This tank holds 50 L of clean water and forms the visible lower body of a floor robot; 1,500 a year, from a moulding machine that can't hold inserts. Seen from the floor's centre, x left and y back, the skin runs front/rear/half-width −333/332/330 mm at z=400, −335/302/322 at 600 and −319/262/303 at 850; the tank stands on a shelf at z=600 reaching x=215 and y=220, with M8 screws, in 17 × 10 mm slots that point to their common middle, at (±170,−210), (−215,10) and (198,−20), above a band ending at z=297.5, and leaves the front and right below the shelf open for service. Above lies a second tank, its underside falling from z=867 at y=15 to 744 in front (730 within x ±147, ahead of y=−215), its sump (x 20 to 165, y −262 to 170) standing on posts on the shelf beside an air pipe at (−55,66); a 48 mm drain sleeve enters from the left at y=114, z=648, the filler (50 mm) and dock coupling (16 mm) sit rear centre at z=828 and 690, and three hose clips take M5 screws, the outlet and a level switch 16 mm holes. Three rubber buffers between the tanks push into 8 mm holes at (±215,−135) and (0,218).

A hollow body that wraps round a machine bay and has a shaft through it can't be blown or injected in one piece at a sensible mould price. It is rotationally moulded in HDPE with 5.5 mm walls.

On the left and behind, the tank reaches down to z=301, beside the bay. That stores water low, and puts outlet and level switch at the lowest place.

Shrinkage shapes the rest. Sizes stray by 1%, up to 3.3 mm at the rim, so 3.5 mm is kept to the tank above. The plastic shrinks onto the cores of bay and shaft, so both have 2° of draft, and their corners are well rounded so that the wall stays even.

Each screw gets a closed boss, moulded over a pin, whose pocket is 14 mm wide and 19 deep for M8. Brass inserts are set into it hot afterwards, and no thread reaches the water. Ports and sleeve holes are drilled after moulding.

CAD program (build123d, mm):

```python
"""Fresh tank. It holds 50 litres below the filler."""

import math
from functools import cache
from build123d import *

BODY = [(190, -330, 333, 331), (298, -331, 334, 331), (400, -333, 332, 330), (500, -335, 321, 327), (600, -335, 302, 322), (700, -329, 281, 314),
        (780, -323, 269, 307), (850, -319, 262, 303), (920, -306, 250, 296), (970, -280, 239, 285), (1010, -244, 227, 270), (1050, -195, 211, 249)]
TANK_WALL = 5.5
TANK_EDGE = 7
TANK_GAP = 3.5
FRESH_COVE = 3
TANK_FOOT = 301
SHELF_TOP = 600
CORE_DRAFT = 2  # on the bay and the shaft, which the fresh tank shrinks onto
INSERTS = {8: (14, 19, 15.5), 5: (10, 13, 10.5)}  # by thread: diameter and depth of the blind pocket, and the depth of its insert's thread
SEAM = [(-333, 744), (15, 867), (400, 876)]  # y, z of the joint between the tanks
SEAM_BEND, NEST_ROUND = 700, 9
CHIN_Z, CHIN_HALF, CHIN_LEAN, CHIN_BACK = 730, 147, 28, -215
WAIST_FROM, WAIST_SLOPE, WAIST_HALF, WAIST_LEAN = 675, 0.045, 222, 0.25  # the hollow in each flank
WAIST_BLEND = 22  # its crease is eased so that the mould draws off
SHAFT_SIDE = 169
SHAFT = [(16, -266), (112, -266), (112, -192), (SHAFT_SIDE, -136), (SHAFT_SIDE, 176), (-130, 176), (-130, -6), (16, -6)]  # the dry shaft through the fresh tank
BAY = [(235, -400), (235, 135), (130, 240), (-110, 240), (-262, 88), (-400, 88), (-400, -400)]
BAY_EDGE = (-143, -168)  # y of the service opening's left edge, below and above
DRAIN_Y = 114
DRAIN_Z = 648
SLEEVE_D = 48
FRESH_BOLTS = [(170, -210), (-170, -210), (-215, 10), (198, -20)]
OUTLET = (283, 45)
FRESH_LEVEL = (283, -25)
PORT_D = 16
FILLER_Z, DOCK_PORT_Z, TANK_PADS = 828, 690, [(215, -135), (-215, -135), (0, 218)]


def sin(a):
    return math.sin(math.radians(a))


def cos(a):
    return math.cos(math.radians(a))


def polar(r, bearing):
    return r * sin(bearing), -r * cos(bearing)


def oval(z_front, z_rear, front, rear, half, full_front=2.0, full_rear=2.0, count=32):
    """Points round one section, from the rear; fullness 2 is an ellipse, more is squarer."""
    points, long = [], (rear - front) / 2
    for k in range(count):
        s, c = sin(360 * k / count), cos(360 * k / count)
        n = full_rear if c > 0 else full_front
        r = (abs(s) ** n + abs(c) ** n) ** (-1 / n)
        points.append(Vector(-half * r * s, front + long * (1 + r * c), z_front + (z_rear - z_front) * (1 + r * c) / 2))
    return points


def lofted(rings, inset):
    """The smooth solid through rings of points, set in by inset square to its surface."""
    wires, last = [], len(rings) - 1
    for k, ring in enumerate(rings):
        points = []
        for i, p in enumerate(ring):
            out = (ring[(i + 1) % len(ring)] - ring[i - 1]).cross(rings[min(k + 1, last)][i] - rings[max(k - 1, 0)][i]).normalized()
            points.append(p - out * inset)
        if k in (0, last):
            level = sum(p.Z for p in points) / len(points) - (inset / 2 if k == 0 else 0)
            points = [Vector(p.X, p.Y, level) for p in points]
        wires.append(Wire([Edge.make_spline(points, periodic=True, parameters=list(range(len(points) + 1)))]))
    return Solid.make_loft(wires)


@cache
def body_skin(inset=0.0):
    return lofted([oval(z, z, front, rear, half) for z, front, rear, half in BODY], inset)


def block(x0, x1, y0, y1, z0, z1):
    return Solid.make_box(x1 - x0, y1 - y0, z1 - z0, Plane((x0, y0, z0)))


def rod(d, z0, z1, at=Plane.XY):
    return Solid.make_cylinder(d / 2, z1 - z0, at.offset(z0))


def outline(points, grow=0.0):
    """A face in XY through corners (x, y) or (x, y, radius), counter-clockwise, grown outward by grow."""
    corners, radii = [], []
    for a, b, c in zip(points[-1:] + points[:-1], points, points[1:] + points[:1]):
        u, v = (Vector(b[:2]) - Vector(a[:2])).normalized(), (Vector(c[:2]) - Vector(b[:2])).normalized()
        corners.append(Vector(b[:2]) + Vector(u.Y + v.Y, -u.X - v.X) * (grow / (1 + u.dot(v))))
        radii.append(b[2] + math.copysign(1, u.cross(v).Z) * grow if len(b) > 2 else 0)
    face = Face(Wire.make_polygon(corners))
    for corner, radius in zip(corners, radii):
        if radius > 0:
            face = face.fillet_2d(radius, [face.vertices().sort_by_distance(corner)[0]])
    return face


def both_sides(points):
    """A whole outline from its half on +x."""
    return points + [(-p[0], *p[1:]) for p in reversed(points) if p[0]]


def prism(face, start, end, plane=Plane.XY):
    return Solid.extrude(plane.offset(start) * face, plane.z_dir * (end - start))


def taper(low, high, start, end, plane=Plane.XY):
    return Solid.make_loft([(plane.offset(start) * low).outer_wire(), (plane.offset(end) * high).outer_wire()], ruled=True)


def one(shape):
    return max(shape.solids(), key=lambda s: s.volume)


def rims(solid, keep=lambda e: True):
    """The sharp edges of a solid."""
    faces = {}
    for face in solid.faces():
        for edge in face.edges():
            faces.setdefault(edge, []).append(face)
    return [e for e, f in faces.items() if len(f) == 2 and keep(e) and f[0].normal_at(e @ 0.5).dot(f[1].normal_at(e @ 0.5)) < cos(3)]


def rounded(solid, radius, keep=lambda e: True):
    solid = one(solid)
    return one(solid.fillet(radius, rims(solid, keep)))


def facing(point, way, across=None):
    way = Vector(way).normalized()
    across = Vector(across) if across else Vector(1, 0, 0) if abs(way.Z) > 0.95 else Vector(0, 0, 1).cross(way)
    return Plane(point, x_dir=across - way * across.dot(way), z_dir=way)


def flipped(plane):
    return Plane(plane.origin, x_dir=plane.x_dir, z_dir=-plane.z_dir)


def down(spots, z):
    return [facing((x, y, z), (0, 0, -1)) for x, y in spots]


def met(solid, start, way):
    """The tangent plane where a ray from outside first meets a solid."""
    point, normal = min(solid.find_intersection_points(Axis(start, way)), key=lambda hit: (hit[0] - Vector(start)).length)
    return facing(point, normal)


@cache
def on_body(bearing, z):
    return met(body_skin(), (*polar(500, bearing), z), (*polar(-1, bearing), 0))


def bores(d, places, depth, clear=3):
    """Holes of one size that go in from the given faces."""
    return [rod(d, -depth, clear, place) for place in places]


def turned(points):
    """A solid of revolution about Z from corners (radius, z)."""
    return Solid.revolve(Plane.XZ * outline(points), 360, Axis.Z)


@cache
def above_seam(inset):
    """All that lies above the joint between the tanks, with the chin, the upper tank's lower part in front."""
    front, knee, rear = SEAM
    slope = prism(outline([front, (*knee, SEAM_BEND), rear, (rear[0], 1200), (front[0], 1200)], -inset), -400, 400, Plane.YZ)
    lean = 100 * sin(CHIN_LEAN) / cos(CHIN_LEAN)
    chin = prism(outline(both_sides([(CHIN_HALF, CHIN_Z), (CHIN_HALF + lean, CHIN_Z + 100)]), -inset), -CHIN_BACK + inset, -front[0] - inset, Plane.XZ)
    chin = rounded(chin, NEST_ROUND - inset, lambda e: e.center().Y > front[0] + 20 and e.center().Z < CHIN_Z + 80)
    return rounded(slope.fuse(chin), NEST_ROUND + TANK_GAP + 1 + inset, lambda e: abs(e.center().X) < 250 and front[0] + 20 < e.center().Y < knee[0] and e.center().Z < knee[1])


def drafted(plan, grow, z0, z1, way):
    """A core with the plan's size at the shelf; way is +1 if it is drawn out upward, -1 if downward."""
    return taper(*(outline([corner[:2] for corner in plan], grow + way * (z - SHELF_TOP) * sin(CORE_DRAFT)) for z in (z0, z1)), z0, z1)


def bay_core(grow):
    return drafted(BAY, grow, 200, SHELF_TOP + grow, -1) & block(-400 - grow, 400, -400 - grow, 400, 100, 700)


def bay_mouth(grow):
    low, high = BAY_EDGE
    lean = (high - low) / (SHELF_TOP - TANK_FOOT)
    return prism(outline([(-400, 200), (low + lean * (200 - TANK_FOOT), 200), (high, SHELF_TOP), (-400, SHELF_TOP)], grow), 0, 400, Plane.YZ) & block(0, 400, -400 - grow, 0, 200, 700)


@cache
def waisted_skin(inset=0.0):
    """The body with the hollow in each flank."""
    def sunk(p):
        rise = max(0, p.Z - WAIST_FROM)
        share = min(1, max(0, (WAIST_HALF - rise * WAIST_LEAN - abs(p.Y)) / WAIST_BLEND))
        return p - Vector(p.X, p.Y).normalized() * rise * WAIST_SLOPE * share
    return lofted([[sunk(p) for p in oval(z, z, front, rear, half, count=96)] for z, front, rear, half in BODY], inset)


@cache
def fresh_form(inset):
    bay = bay_core(inset)
    inside = lambda e: abs(e.center().X) < 390 and e.center().Y > -390
    bay = one(bay.fuse(bay_mouth(inset)))
    upright = rims(bay, lambda e: inside(e) and abs((e % 0).Z) > 0.9)
    tips = [e for e in upright if abs(e.center().X) > 230 and e.center().Y < 115]
    bay = rounded(bay.fillet(16 - inset, tips), 40 + inset, lambda e: inside(e) and abs((e % 0).Z) > 0.9)
    bay = rounded(bay, 18 + inset, lambda e: inside(e) and e.center().Z > SHELF_TOP - 1)
    bay = rounded(bay.fuse(block(-400 - inset, 400, -400 - inset, 400, 100, TANK_FOOT + inset)), 9 - inset, lambda e: inside(e) and e.center().Y < 390 and abs(e.center().Z - TANK_FOOT - inset) < 1)
    shaft = drafted(SHAFT, inset, 500, 1000, 1)
    shaft = rounded(shaft, 20 - inset, lambda e: any((e.center() - (*SHAFT[k], 750)).length < 25 for k in (2, -1)))
    shaft = rounded(shaft, 29 + inset, lambda e: abs((e % 0).Z) > 0.9)
    return rounded(waisted_skin(inset).cut(bay).cut(above_seam(-TANK_GAP - inset)).cut(shaft), FRESH_COVE if inset else TANK_EDGE)


def at_drain(x):
    return facing((x, DRAIN_Y, DRAIN_Z), (1, 0, 0))


def clip_seats():
    """Where the hose clips are screwed to the fresh tank: drain, suction above, suction below."""
    return [met(waisted_skin(), (*polar(500, b), z), (*polar(-1, b), 0)) for b, z in ((75, 701), (-111, 833))] + [on_body(-111, 665)]


def pad_seats():
    return [flipped(met(above_seam(-TANK_GAP), (x, y, 500), (0, 0, 1))) for x, y in TANK_PADS]


def fresh_inserts():
    """The faces that take inserts, by thread."""
    return {8: down(FRESH_BOLTS, SHELF_TOP), 5: clip_seats()}


def domed(r, length, flare=0.0):
    """An insert's pocket or the boss round that, which goes in from z = 0."""
    foot = [(r, -flare), (r + 3 * flare, flare), (0, flare)] if flare else [(r, 0), (0, 0)]
    return turned([(0, -length), (r, -length, r - 0.5), *foot])


def with_inserts(form, inserts, inset):
    """The melt closes over a pin of the mould at each insert's place, and so makes a blind boss that no water passes."""
    pockets = []
    for size, seats in inserts.items():
        d, length, _ = INSERTS[size]
        pockets += [at.offset(-inset) * domed(d / 2 + inset, length, 1.2) if inset else at.offset(1) * domed(d / 2, length + 1) for at in seats]
    return one(form(inset).cut(*pockets))


def fresh_holes():
    """Diameter, faces and depth of what is drilled after moulding."""
    return [(8, pad_seats(), 9), (PORT_D, down([OUTLET, FRESH_LEVEL], TANK_FOOT) + [on_body(180, DOCK_PORT_Z)], 10), (50, [on_body(180, FILLER_Z)], 12), (SLEEVE_D, [at_drain(306)], 141)]


with BuildPart() as tank:
    add(with_inserts(fresh_form, fresh_inserts(), 0))
    add(with_inserts(fresh_form, fresh_inserts(), TANK_WALL), mode=Mode.SUBTRACT)
    add([hole for d, places, depth in fresh_holes() for hole in bores(d, places, depth)], mode=Mode.SUBTRACT)

result = tank.part
```
